This is the outer body of a folding drone blade; it encloses and fuses with a separate inner core of the same plastic, which follows its shape and stands on twelve small feet. The blade turns on a bronze bush, 15 mm across and 13 mm long, whose axis is 45 mm from the rotor's. Washers 36 mm across lie on both ends of the bush, and flat stops on the hub meet the root's flanks 92° either way from open. The propeller reaches 711 mm from its axis with 508 mm of pitch, and each blade gives 280 N of lift and pulls outward with 5.7 kN at 2,433 rpm. It meets rain, spray chemicals and −20 to 50 °C. We need 40,000 a year at low cost.

Lay-up by hand is too dear for 40,000 blades, so I mould glass-filled nylon over the hot core. The root is 13 mm thick, which would leave voids in one shot; this skin is 3.5 mm thick on the root's faces.

The root is 38 mm wide. Beside the bush the pull makes 5,700 / ((38 − 15) × 13) = 19 MPa on average, and perhaps three times that at the bore. The flat root then slopes into the blade without a step.

The chord reaches 86.5 mm. Twist is limited to 20° inboard and is 11.5° at the tip, including 5° that the air load should take out at top speed. The section is thickest about a sixth of the way back, which keeps its weight forward against flutter. Twelve small openings in the underside fit the core's feet.

The model, in CadQuery:

```python
"""Blade. The second shot, which fuses with the hot core. Blades are weighed on their pivots and paired within 30 g mm.

The origin is on the bush's axis, at half the root's thickness; x runs out to the tip and z up, the way of the lift. With the blade open, the rotor's axis is at x = -45.
"""

import math
import cadquery as cq

PIVOT_X = 45
ROOT_R = 19
ROOT_T = 13
ROOT_L = 24
ROOT_RAMP, GATE_FLAT = 12, 0.5  # the slope at which the root's faces run into the blade; the flat where the gate is trimmed
BUSH_D = 15
BLADE_ROWS = [
    (10, -15, 15, 0, 10, 9.5), (21, -20.5, 19.8, 0.8, 13.6, 13.4), (34, -24.5, 26, 1, 14.2, 12.8), (52, -27, 35, 0.9, 13.8, 8.2),
    (70, -28.8, 45, 0.6, 13, 3.8), (84, -30, 51.3, 0.3, 12.5, 1.4), (98, -30.9, 53.7, 0.1, 12, 0.8), (120, -32, 54.5, 0.1, 11.4, 0.8), (165, -33, 53.5, 0.5, 10.2, 0.8),
    (225, -34, 48.5, 1, 9.2, 0.8), (295, -34.5, 42.5, 1.5, 8.4, 0.8), (370, -34.5, 36, 1.9, 7.9, 0.8), (445, -34.5, 29.5, 2.2, 7.4, 0.8),
    (510, -33.5, 24.5, 2.4, 6.9, 0.8), (560, -32, 21.5, 2.6, 6.3, 0.8), (598, -29, 19.5, 2.7, 5.6, 0.8), (626, -24.3, 19, 2.8, 4.7, 0.8),
    (646, -18.5, 19.7, 2.9, 3.8, 0.8), (658, -11.5, 21, 3, 3, 0.8), (666, -2, 22.5, 3, 2.2, 0.8),
]
PITCH, STEEPEST, TWIST_FROM, TWIST_AXIS = 508, 20, (25, 100), 0.4  # 20 inches a turn, at no more than 20 degrees
PRETWIST = 5  # degrees more at the tip as moulded, which the air load unwinds to that pitch at top speed
CAMBER, MOULD_DRAFT = 0.063, 1  # pitch and camber lift 560 N at 2433 rpm and 33 N m
CORE_END, CORE_MARGIN, CORE_EDGE, SKIN_SHARE, LEAST_SKIN, ROOT_SKIN, ONE_SHOT = 560, 4, 1.2, 0.29, 2.4, 3.5, 5
CORE_R = 1.5  # on the edges of the core's eye, so that the skin has no notch there
CORE_FOOT, CORE_FOOT_XS = (9, 2), (120, 225, 295, 370, 445, 510)  # pairs of narrow feet stand the core on the second mould's floor
BOTH = (1, -1)


def tan(degrees):
    return math.tan(math.radians(degrees))


def blade_section(row, f):
    """Place across, height of the camber line and thickness, at the share f of the chord.

    A thick nose and a thin tail keep the weight at a third of the chord, so that the blade doesn't flutter.
    """
    x, lead, trail, height, thick, edge = row
    chord = trail - lead - edge * tan(MOULD_DRAFT)
    run = min(max((x - TWIST_FROM[0]) / (TWIST_FROM[1] - TWIST_FROM[0]), 0), 1)
    grown = run * run * (3 - 2 * run)
    angle = math.degrees(math.atan(PITCH / (2 * math.pi * (x + PIVOT_X)))) + PRETWIST * x / BLADE_ROWS[-1][0]
    drop = grown * chord * tan(min(angle, STEEPEST))
    middle = height + drop * (TWIST_AXIS - f) + 4 * grown * CAMBER * chord * f * (1 - f)
    return lead + f * chord, middle, 3.86 * (thick - edge) * math.sqrt(f) * (1 - f) ** 2.5 + edge * math.sqrt(1 - (1 - f) ** 8)


def blade_faces(row):
    """The upper and lower face of one section, each from the leading edge to the middle of the trailing edge."""
    x, trail, stations = row[0], row[2], [blade_section(row, (k / 12) ** 2) for k in range(13)]
    backs = [
        cq.Edge.makeSpline([cq.Vector(x, y, middle + side * depth / 2) for y, middle, depth in stations], parameters=list(range(13)))
        for side in BOTH
    ]
    return [[back, cq.Edge.makeLine(back.endPoint(), cq.Vector(x, trail, stations[-1][1]))] for back in backs]


def core_span(row):
    """The shares of the chord between which the blade is too thick for one shot."""
    margin = CORE_MARGIN / (row[2] - row[1])
    return margin, min(1 - margin, max(k / 100 for k in range(100) if blade_section(row, k / 100)[2] > ONE_SHOT))


def core_faces(row):
    """The core's upper and lower face, each from the middle of one blunt edge to the middle of the other."""
    x, (start, end), skin = row[0], core_span(row), max(LEAST_SKIN, SKIN_SHARE * row[4])
    stations = [blade_section(row, start + (end - start) * k / 8) for k in range(9)]
    backs = [
        cq.Edge.makeSpline(
            [cq.Vector(x, y, middle + side * max(depth - 2 * skin, CORE_EDGE) / 2) for y, middle, depth in stations],
            parameters=list(range(9)),
        )
        for side in BOTH
    ]
    nose, tail = (
        cq.Vector(x, y + way * CORE_EDGE / 3, middle) for (y, middle, depth), way in ((stations[0], -1), (stations[-1], 1))
    )
    return [[cq.Edge.makeLine(nose, back.startPoint()), back, cq.Edge.makeLine(back.endPoint(), tail)] for back in backs]


CORE_ROWS = [row for row in BLADE_ROWS if row[0] <= CORE_END]


def lofted(faces, rows):
    wires = [cq.Wire.assembleEdges([*upper, *lower]) for upper, lower in map(faces, rows)]
    return cq.Workplane(obj=cq.Solid.makeLoft(wires))


def blade_root(skin=0):
    """The solid eye, or with skin its rounded core; past the wear washer its underside slopes up into the blade."""
    half = ROOT_T / 2 - skin
    r = ROOT_R - skin
    gate_x = GATE_FLAT - r
    plan = (
        cq.Workplane("XY")
        .moveTo(0, -r)
        .lineTo(ROOT_L, -r)
        .threePointArc((ROOT_L + r, 0), (ROOT_L, r))
        .lineTo(0, r)
    )
    if skin:
        # the flat's corners are rounded
        corner_r = ROOT_R / 2
        gate_y = math.sqrt((r - corner_r) ** 2 - (gate_x + corner_r) ** 2)
        x, y = (v * r / (r - corner_r) for v in (gate_x + corner_r, gate_y))
        plan = (
            plan.tangentArcPoint((x, y), relative=False)
            .tangentArcPoint((gate_x, gate_y), relative=False)
            .lineTo(gate_x, -gate_y)
            .tangentArcPoint((x, -y), relative=False)
            .tangentArcPoint((0, -r), relative=False)
        )
    else:
        gate_y = math.sqrt(r**2 - gate_x**2)
        mid = r * math.sqrt(0.5)
        plan = (
            plan.threePointArc((-mid, mid), (gate_x, gate_y))
            .lineTo(gate_x, -gate_y)
            .threePointArc((-mid, -mid), (0, -r))
        )
    root = plan.close().extrude(half, both=True, taper=MOULD_DRAFT)
    if skin:
        root = root.faces("|Z").edges().fillet(CORE_R)
    run = 2 * ROOT_L
    ramp = (
        cq.Workplane("XZ")
        .polyline([(ROOT_R, -half), (ROOT_R + run, run * tan(ROOT_RAMP) - half), (ROOT_R + run, -ROOT_T)])
        .close()
        .extrude(2 * ROOT_R, both=True)
    )
    return root.cut(ramp)


def root_pad():
    """The room over the root's flat top, from which the blade's back rises without a step."""
    height = ROOT_T / 4
    top_r = ROOT_R + height / tan(ROOT_RAMP)
    return (
        cq.Workplane("XY", origin=(ROOT_L / 2, 0, ROOT_T / 2))
        .slot2D(ROOT_L + 2 * ROOT_R, 2 * ROOT_R)
        .workplane(offset=height)
        .slot2D(ROOT_L + 2 * top_r, 2 * top_r)
        .loft(ruled=True)
    )


def core_feet():
    """They lie along the pull, and run out past the blade's underside."""
    feet = cq.Workplane("XY")
    for row in (row for row in CORE_ROWS if row[0] in CORE_FOOT_XS):
        start, end = core_span(row)
        for y, middle, depth in (blade_section(row, start + share * (end - start)) for share in (0.2, 0.75)):
            feet.add(
                cq.Workplane("XY", origin=(row[0], y, middle))
                .slot2D(*CORE_FOOT)
                .extrude(-depth / 2 - 1, taper=3 * MOULD_DRAFT)
            )
    return feet


blade = (
    lofted(blade_faces, BLADE_ROWS)
    .cut(root_pad())
    .union(blade_root())
    .cut(cq.Workplane("XY").cylinder(2 * ROOT_T, BUSH_D / 2))
    .cut(core_feet())
    .cut(blade_root(ROOT_SKIN))
    .cut(lofted(core_faces, CORE_ROWS))
)

result = blade
```
